Each front lift rotor of a drone stands at the end of a removable arm. The part wanted is the arm's straight member, between the motor's mount and the coupling. Distances are from the rotor's axis. The mount has a round stub of 26.8 mm diameter, from its shoulder at 66 mm to 96 mm. The coupling has one of the same diameter, from 386 mm to its shoulder at 424 mm. Each has an M3 thread for a safety screw: at 84 mm underneath and at 394 mm on top.

A threaded collar with a 30.4 mm bore must slide along the outside. Three 4.5 mm motor leads and a thin signal lead run through the middle. The rotor pulls up with as much as 109 N and stands in rain and sun. The workshop needs 80 a year.

The stubs ask for a 27 mm bore and the collar for no more than 30 mm outside, so a stock tube of 30 × 1.5 mm fits both. It is sawn to 358 mm, which brings its ends against both shoulders, and leaves 0.1 mm all round for glue.

At the coupling's shoulder the rotor bends it with 109 × 0.424 = 46 N m. The tube's modulus is 912 mm³, so that gives 51 MPa. At the 3.4 mm screw hole on top, 30 mm from the end, the nominal stress is 47 MPa. Even tripled at the hole's edge it is about 140 MPa, half the yield of 6061-T6. The rotor end rises by about 3 mm at that load.

A carbon tube would be lighter, but it costs more and takes drilled holes less well. Both holes are drilled in one jig, since they set how the motor stands relative to the coupling. The tube is then painted.

The model, in OpenSCAD:

```openscad
// Front arm.

$fn = 96;

BOOM_D = 30;
BOOM_WALL = 1.5;
ROTOR_Y = 562;
BOOM_ENDS = [-116, 282];
COUPLING_FACE = 18;
FLANGE_T = 4;
ARM_SCREW_Z = 52;
MOUNT_Y = [-24, 26, 39, 66, 96];
MOUNT_SCREW_Y = 84;
ALONG_Y = [-90, 0, 0];
FLIP = [180, 0, 0];
eps = 0.01;

ARM_STARTS = COUPLING_FACE + FLANGE_T;
ARM_ENDS = [for (y = BOOM_ENDS) ROTOR_Y - abs(y) - ARM_STARTS];

module boss(d, z0, z1) {
    translate([0, 0, z0])
        cylinder(d = d, h = z1 - z0);
}

module tube(outside, inside, z0, z1) {
    difference() {
        boss(outside, z0, z1);
        boss(inside, z0 - eps, z1 + eps);
    }
}

// On top by the collar, underneath by the motor's mount.
module arm_screws(end) {
    translate([0, end + ARM_STARTS - ARM_SCREW_Z, BOOM_D / 2])
        children();
    translate([0, MOUNT_SCREW_Y, -BOOM_D / 2])
        rotate(FLIP)
            children();
}

module arm_tube(end) {
    difference() {
        rotate(ALONG_Y)
            tube(BOOM_D, BOOM_D - 2 * BOOM_WALL, MOUNT_Y[3], end);
        arm_screws(end)
            boss(3.4, -5, 1);
    }
}

module front_arm() {
    arm_tube(ARM_ENDS[0]);
}

front_arm();
```
